- Keeps splashes out of the control panel of a laboratory water bath, while screen, lamps and keys stay usable.
- Datum: the panel's centre; (right, up) in mm.
- It lies in a recess 0.7 mm deep and 96.6 mm wide, from 88.3 mm above to 83.3 mm below the datum. The lower edge bows down 4 mm more. Corners are rounded about 5 mm.
- In front of it, in the same recess, goes a white sheet 0.5 mm thick with openings for all controls, each 0.5 mm clear all round.
- Behind it: a touch screen 75 x 57 at (0,48), three 5 mm lamps, and keys 15, 15 and 21 mm across at (19.5,-2.5), (19.5,-25.5) and (25.5,-64). The key tops lie 0.1 mm behind the recess's floor level and switch within 0.25 mm, at about 2.6 N.
- A turning dial, 14 mm across, comes through at (-25.5,-64).
- Wiped with detergent or 70% ethanol.
- 1,000 a year.

Every hole in the panel is a way in for water, so one unbroken film covers screen, lamps and keys together. The keys need so little travel that they can be pressed through it. Only the dial has to pass, through a 15 mm hole that leaves 0.5 mm all round. The film can lie 0.3 mm off centre in its recess, so a 14.2 mm hole, with a gap of 0.1 mm, would foul the dial by 0.2 mm.

An open gap lets splashes and ethanol creep in past the dial, so a ring of EPDM sheet 0.3 mm thick, 22 mm outside and 12.5 mm inside, is glued behind the film and wipes the dial. It laps the dial by at least 0.4 mm even with the film off centre, and makes it a little stiffer to turn. So that the film still lies flat, the designer of the panel's case is asked for a pocket 23 mm across and 0.3 mm deep in the recess's floor, centred on the dial.

Clear PET lets the display and lamps show and withstands ethanol. At 0.2 mm it fills the depth that the white sheet leaves in the recess, so the face ends up flush. It is also thin enough to bow over a key. The force at the finger is to be tested.

The outline is 96 mm wide and 175 mm high with its bowed lower edge. That is 0.3 mm inside the recess all round, so the film drops in without buckling, and the broad margin round the controls can be glued down.

It is a flat blank cut by laser, which needs no die at 1,000 a year.

The part in CadQuery (millimetres):

```python
"""Overlay. Laminated behind the fascia, one clear film seals screen, lamps and keys; the keys are pressed through it."""

import cadquery as cq

FASCIA = (48, 88, -83, 4, 5)
OVERLAY_T = 0.2
DIAL_AT = (-25.5, -64)
DIAL_D = 14


def shield(half, top, bottom, bow, radius, thickness):
    """A rounded rectangle whose lower edge bows down."""
    return (
        cq.Workplane("XY")
        .moveTo(-half, bottom)
        .threePointArc((0, bottom - bow), (half, bottom))
        .lineTo(half, top)
        .lineTo(-half, top)
        .close()
        .extrude(thickness)
        .edges("|Z")
        .fillet(radius)
    )


overlay = (
    shield(*FASCIA, OVERLAY_T)
    .faces(">Z")
    .workplane(origin=(0, 0, 0))
    .pushPoints([DIAL_AT])
    .hole(DIAL_D + 2 * 0.5)  # clears the dial; a rubber ring glued behind wipes it
)

result = overlay
```
